Grippers are changed often on this 10 kg handling robot. They bolt to a flange on the output of its last reducer, 300 flanges a year.

- Tool side: ISO 9409-1-50-4-M6, with four M6 on Ø50, a Ø6 dowel hole on the same circle, a Ø31.5 recess and a Ø63 rim
- Reducer side: Ø54 output spigot, twelve M3 threads on Ø40; a Ø24 shaft stands 1 mm proud in the middle
- The tool face lies 12 mm ahead of the reducer's output face
- A fixed ring of Ø64.1 bore surrounds the rear of the flange and ends 6.5 mm behind the tool face
- A 5 mm key must pass from that ring into the flange to set the axis to zero
- Load: 22 N m bending, 34 N m peak torque

Only 12 mm lies between reducer and tool, so the M6 threads can be just 8 mm deep. Frequent tool changes would wear such short threads in aluminium; C45 steel lasts. The flange is turned from bar, then drilled and reamed on the mill.

Its back has a Ø54 register, 2 mm deep, and a small relief for the proud shaft. Ten M3 screws hold it from the front, with their heads sunk on 5 mm of steel. Two of the twelve places stay empty, because the tool's dowel hole overlaps one of them. Peak torque puts 34 / (10 × 0.02) = 170 N on each screw, which friction can hold.

A 5 mm slot in the rim reaches 3 mm below the ring's face and takes the setting key. The finish is black oxide, which adds almost nothing to the fits.

CAD program (build123d, mm):

```python
"""Tool flange. Z points toward the tool: the reducer's output face lies at z = 98, the tool face at z = 110."""

import math
from collections import namedtuple
from build123d import *

HAND = 110
LEAD_IN = 0.5
PITCH = {3: 0.5, 4: 0.7, 5: 0.8, 6: 1, 8: 1.25, 10: 1.5, 12: 1.75}
CLEAR = {3: 3.4, 4: 4.5, 5: 5.5, 6: 6.6, 8: 9, 10: 11}
COUNTERBORE = {3: 6, 4: 8, 5: 9.5, 6: 11, 8: 14, 10: 17.5}
THREAD = {3: 8, 4: 12, 5: 10, 6: 13, 8: 19, 12: 24}  # tapped depth of blind holes
ZERO_SLOT_W = 5
ZERO_SLOT_DEPTH = 3
Wave = namedtuple("Wave", "name flange flange_t pcd screw body depth face length bore shaft output out_pcd out_count out_screw end end_pcd grams")
WAVE = "strain wave reducer with crossed roller bearing and output spigot, size {}, 50 to 1, {} N m, hollow shaft {}"
J6_UNIT = Wave(WAVE.format(17, 16, 19), 84, 7, 74, 3, 64, 28.5, 20, 56.5, 19, 24, 54, 40, 12, 3, 32, 25.5, (680, 200, 120))
J6_SEAT = 78
TOOL_RIM = 6.5  # the rim on which a tool centres stands clear of the fixed ring
TOOL_D, TOOL_PILOT, TOOL_PILOT_DEPTH, TOOL_PCD, TOOL_DOWEL, TOOL_THREAD = 63, 31.5, 6, 50, 6, 8  # ISO 9409-1-50-4-M6


def top(z, x=0, y=0):
    return Plane((x, y, z), (1, 0, 0), (0, 0, 1))


def polar(radius, angle):
    return radius * math.cos(math.radians(angle)), radius * math.sin(math.radians(angle))


def circle_of(count, pcd, start=0):
    return [polar(pcd / 2, start + 360 * k / count) for k in range(count)]


def on(plane, points=((0, 0),)):
    return [plane.location * Pos(x, y) for x, y in points]


J6_FACE = J6_SEAT + J6_UNIT.face
TOOL_MOUNT_POINTS = [p for p in circle_of(J6_UNIT.out_count, J6_UNIT.out_pcd) if abs(p[1]) > 1]
TOOL_POINTS, TOOL_DOWEL_POINT = circle_of(4, TOOL_PCD, 45), [(TOOL_PCD / 2, 0)]
C = LEAD_IN
TOOL_SEAT = J6_FACE + 5
TOOL_FLANGE = [(0, J6_FACE + 2), (J6_UNIT.shaft + 3, J6_FACE + 2), (J6_UNIT.shaft + 3, J6_FACE), (J6_UNIT.output + 0.02, J6_FACE), (J6_UNIT.output + 0.02, J6_FACE - 2, C), (TOOL_D - 0.02, J6_FACE - 2, C),
               (TOOL_D - 0.02, HAND, C), (TOOL_PILOT + 0.01, HAND, 0.3), (TOOL_PILOT + 0.01, HAND - TOOL_PILOT_DEPTH), (0, HAND - TOOL_PILOT_DEPTH)]


def half_section(rows):
    """Radius and height of each corner, with the chamfers drawn."""
    points = []
    for k, row in enumerate(rows):
        here = Vector(row[0] / 2, row[1])
        for other in (rows[k - 1], rows[(k + 1) % len(rows)]) if len(row) > 2 else (None,):
            point = here + (Vector(other[0] / 2, other[1]) - here).normalized() * row[2] if other else here
            points.append((point.X, point.Y))
    return points


def revolved(rows):
    with BuildPart() as body:
        with BuildSketch(Plane.XZ):
            Polygon(*half_section(rows), align=None)
        revolve(axis=Axis.Z)
    return body.part


def tapped(d, depth=None):
    """A blind thread, drilled two pitches deeper."""
    depth, core = depth or THREAD[d], round(d - PITCH[d] + 0.01, 1)
    drilled = depth + 2 * PITCH[d]
    return revolved([(0, -drilled - core / 2 * math.tan(math.radians(20))), (core, -drilled), (core, -depth), (d, -depth), (d, 1), (0, 1)])


def reamed(d, depth):
    return revolved([(0, -depth - 1 - (d - 0.2) / 2 * math.tan(math.radians(20))), (d - 0.2, -depth - 1), (d - 0.2, -depth), (d, -depth), (d, 1), (0, 1)])


def counterbored(d, grip, above):
    """Its origin lies under the screw's head."""
    return revolved([(0, -grip - 1), (CLEAR[d], -grip - 1), (CLEAR[d], 0), (COUNTERBORE[d], 0), (COUNTERBORE[d], above), (0, above)])


def put(places, shape, mode=Mode.ADD):
    with Locations(*(on(places) if isinstance(places, Plane) else places)):
        add(shape, mode=mode)


def cut(places, shape):
    put(places, shape, Mode.SUBTRACT)


def prism(outline, low, high, taper=0):
    """The outline, drawn at height low and narrowing toward high by the draft."""
    with BuildPart() as body:
        extrude(Pos(0, 0, low) * outline, amount=abs(high - low), dir=(0, 0, math.copysign(1, high - low)), taper=taper if high > low else 0)
    if high < low and taper:
        return prism(outline, -low, -high, taper).mirror(Plane.XY)
    return body.part


def stadium(length, radius, x=0):
    with BuildSketch() as shape:
        with Locations((x, 0)):
            SlotCenterToCenter(length, 2 * radius)
    return shape.sketch.face()


def zero_slot(inner, outer):
    """It runs outward along y."""
    return Rot(0, 0, 90) * stadium(outer - inner, ZERO_SLOT_W / 2, (inner + outer) / 2)


with BuildPart() as flange:
    add(revolved(TOOL_FLANGE))
    cut(on(top(TOOL_SEAT), TOOL_MOUNT_POINTS), counterbored(3, TOOL_SEAT - J6_FACE, 8))
    cut(on(top(HAND), TOOL_POINTS), tapped(6, TOOL_THREAD))
    cut(on(top(HAND), TOOL_DOWEL_POINT), reamed(TOOL_DOWEL, 7))
    cut(top(HAND), prism(zero_slot(TOOL_D / 2, TOOL_D / 2 + 6), -TOOL_RIM - ZERO_SLOT_DEPTH, 1))

result = flange.part
```
